Users of our palette swap single colours, so each colour needs its own small pan: 600,000 a year for new tins, plus refills.

It sits in a plain 24.2 mm hole in a 0.3 mm steel deck, and may be turned any way. Take the hole's centre at the deck's top face as datum. On one side the deck is flat only to 13 mm from the centre, then falls away into a trough; elsewhere it is flat to 15 mm. The tray's floor is at z -5.2 and the lid at z 9.1. Neighbours stand 33.3 mm apart.

It holds at least 3.4 ml of paste, poured in warm and left to set, with a face 28 mm across or more. Paint water must not leak out.

By hand it should pull out with 2 to 10 N, and stay put upside down. A thumb presses it in with up to 30 N.

A closed cup that must also spring suits injection-moulded HIPS, with 0.8 mm walls and 1 degree of draft. It is stepped: a 32.4 mm bowl above the deck and a 24.0 mm foot through the hole. It holds 4.5 ml to the brim, or 3.8 ml filled to 0.9 mm below it.

A bead round the whole foot would squeeze the set paint. Instead two L-shaped tongues, 4 mm wide, rise from the foot's floor, outside flats in its wall. Their beads reach 0.18 mm past the hole's edge, on 12 degree ramps that stay pressed against it by 0.08 mm. I estimate a pull of 2.3 to 6.5 N; at the loose end of the tolerances it can fall to 1.3 N, so this needs a test. Two side cores form the tongues, so no undercut is stripped.

Four ribs hold the bowl 0.9 mm off the deck, room for a fingernail. With a short rib over the trough, the other three carry the thumb. The foot ends 0.4 mm above the tray's floor, which stops it if the deck sags.

The part in CadQuery (millimetres):

```python
"""Pan. A stepped cup: the bowl stands on the deck by four ribs, and the beads of two tongues snap under the hole's edge."""

from math import cos, hypot, radians, sin, tan
import cadquery as cq

T = 0.3
HOLE_D = 24.2  # pan seat
PAN_D, PAN_WALL, PAN_DRAFT = 32.4, 0.8, 1
BOWL_H, SHELF_Z, FOOT_D, FOOT_H, STAND_D, PAN_R = 5.3, 0.9, HOLE_D - 0.2, 4.8, 28.5, 0.4
STAND_ARCS = 66, 28  # ribs under the bowl: between the tongues, and outside them
TONGUE_W, TONGUE_Y, TONGUE_TOP = 4, 11.8, -0.1  # two springs rise from the foot's floor: their width, outer face and top
TONGUE_GAP, TONGUE_R = 2, 1.2  # to the flat of the foot; inside the bend
BEAD, BEAD_RAMP, BEAD_LEAD = 0.18, 12, 20  # on each tongue: how far it reaches under the deck, and its slopes
BEAD_PRESS = 0.08  # its ramp stays sprung against the hole's edge
FLAT_Y = TONGUE_Y - PAN_WALL - TONGUE_GAP
PASSAGE_W, PASSAGE_DRAFT, PASSAGE_WALL = 4, 0.5, PAN_WALL + 0.1  # for the side cores that form the tongues


def rounded(points, radii):
    """A polygon with rounded corners; radii gives the radius for a corner's index."""
    sketch = cq.Sketch().polygon([*points, points[0]])
    for i, radius in radii.items():
        corner = cq.selectors.NearestToPointSelector((*points[i], 0))
        sketch = sketch.vertices(corner).fillet(radius).reset()
    return sketch


def make_pan_hollow():
    """The room inside a pan, to the brim; z = 0 is the deck."""
    lean, bowl_r, foot_r = tan(radians(PAN_DRAFT)), PAN_D / 2 - PAN_WALL, FOOT_D / 2 - PAN_WALL
    floor, ledge, flat = PAN_WALL - FOOT_H, SHELF_Z + PASSAGE_WALL, FLAT_Y - PASSAGE_WALL
    section = rounded(
        [(0, floor), (foot_r - (ledge - floor) * lean, floor), (foot_r, ledge),
         (bowl_r - (BOWL_H - ledge) * lean, ledge), (bowl_r, BOWL_H), (0, BOWL_H)],
        {1: PAN_R, 3: PAN_R},
    )
    hollow = cq.Workplane("XZ").placeSketch(section).revolve(360, (0, 0, 0), (0, 1, 0))
    # the foot is flat behind each tongue
    section = rounded(
        [(0, floor), (0, -FOOT_H), (bowl_r, -FOOT_H), (bowl_r, ledge), (flat, ledge), (flat - (ledge - floor) * lean, floor)],
        {4: PAN_R, 5: PAN_R},
    )
    behind = cq.Workplane("YZ").placeSketch(section).extrude(bowl_r, both=True)
    return hollow.cut(behind).cut(behind.mirror("XZ"))


def make_passage_section(grow):
    """A passage's section, larger by grow on every side."""
    near, far = FLAT_Y - grow, FLAT_Y + PASSAGE_W + grow
    bottom, top = -FOOT_H - PASSAGE_WALL - grow, SHELF_Z + grow
    return rounded([(near, bottom), (far, bottom), (far, top), (near, top)], {3: PAN_R + grow})


def make_passages(length):
    """The room under the bowl in which the tongues stand; it widens both ways along x."""
    middle = make_passage_section(0)
    end = make_passage_section(length * tan(radians(PASSAGE_DRAFT)))
    return (
        cq.Workplane("YZ")
        .placeSketch(middle, end.moved(cq.Location(cq.Vector(0, 0, length))))
        .loft(ruled=True)
        .mirror("YZ", union=True)
        .mirror("XZ", union=True)
    )


def make_tongue():
    """An L-shaped spring on the foot's floor, with a bead that follows the hole's edge."""
    inner, floor, crest = TONGUE_Y - PAN_WALL, PAN_WALL - FOOT_H, HOLE_D / 2 + BEAD
    up, down = tan(radians(BEAD_RAMP)), tan(radians(BEAD_LEAD))
    z, back = -T - (BEAD - BEAD_PRESS) / up, TONGUE_Y - PAN_WALL / 2
    bead = (
        cq.Workplane("YZ")
        .polyline([(back, TONGUE_TOP), (back, z - (crest - back) / down), (crest, z), (crest - (TONGUE_TOP - z) * up, TONGUE_TOP)])
        .close()
        .revolve(360, (0, 0, 0), (0, 1, 0))
        .intersect(cq.Workplane("XY").box(TONGUE_W, PAN_D, PAN_D, centered=(True, False, True)).translate((0, back, 0)))
    )
    root = FLAT_Y - PAN_R
    section = rounded(
        [(root, -FOOT_H), (TONGUE_Y, -FOOT_H), (TONGUE_Y, TONGUE_TOP), (inner, TONGUE_TOP), (inner, floor), (FLAT_Y, floor),
         (FLAT_Y, floor + PAN_WALL), (root, floor + PAN_WALL)],
        {5: PAN_R, 4: TONGUE_R, 1: TONGUE_R + PAN_WALL},
    )
    return cq.Workplane("YZ").placeSketch(section).extrude(TONGUE_W / 2, both=True).union(bead)


def make_rib(arc):
    """A rib under the bowl, with round ends; its middle is on +x."""
    half, middle, r = radians(arc / 2), STAND_D / 2, PAN_WALL / 2
    x, y = middle * cos(half), middle * sin(half)
    dx, dy = r * cos(half), r * sin(half)
    return (
        cq.Workplane("XY")
        .moveTo(x + dx, -y - dy)
        .threePointArc((middle + r, 0), (x + dx, y + dy))
        .threePointArc((x - dy, y + dx), (x - dx, y - dy))
        .threePointArc((middle - r, 0), (x - dx, -y + dy))
        .threePointArc((x - dy, -y - dx), (x + dx, -y - dy))
        .close()
        .extrude(SHELF_Z)
    )


lean, foot_r = tan(radians(PAN_DRAFT)), FOOT_D / 2
section = rounded(
    [(0, -FOOT_H), (foot_r - (FOOT_H + SHELF_Z) * lean, -FOOT_H), (foot_r, SHELF_Z),
     (PAN_D / 2 - (BOWL_H - SHELF_Z) * lean, SHELF_Z), (PAN_D / 2, BOWL_H), (0, BOWL_H)],
    {1: PAN_R + PAN_WALL, 3: PAN_R + PAN_WALL},
)
pan = (
    cq.Workplane("XZ")
    .placeSketch(section)
    .revolve(360, (0, 0, 0), (0, 1, 0))
    .cut(make_pan_hollow())
    .cut(make_passages(PAN_D / 2))
)
for i, arc in enumerate(2 * STAND_ARCS):
    pan = pan.union(make_rib(arc).rotate((0, 0, 0), (0, 0, 1), 90 * i))


def is_rib_root(edge):
    """Whether an edge is where a rib meets the bowl."""
    start = edge.startPoint()
    return (abs(edge.Center().z - SHELF_Z) < 0.01
            and abs(hypot(start.x, start.y) - STAND_D / 2) < PAN_WALL / 2 + 0.01)


pan = pan.edges().filter(is_rib_root).fillet(PAN_R / 2)
tongue = make_tongue()
pan = pan.union(tongue).union(tongue.rotate((0, 0, 0), (0, 0, 1), 180))

result = pan
```
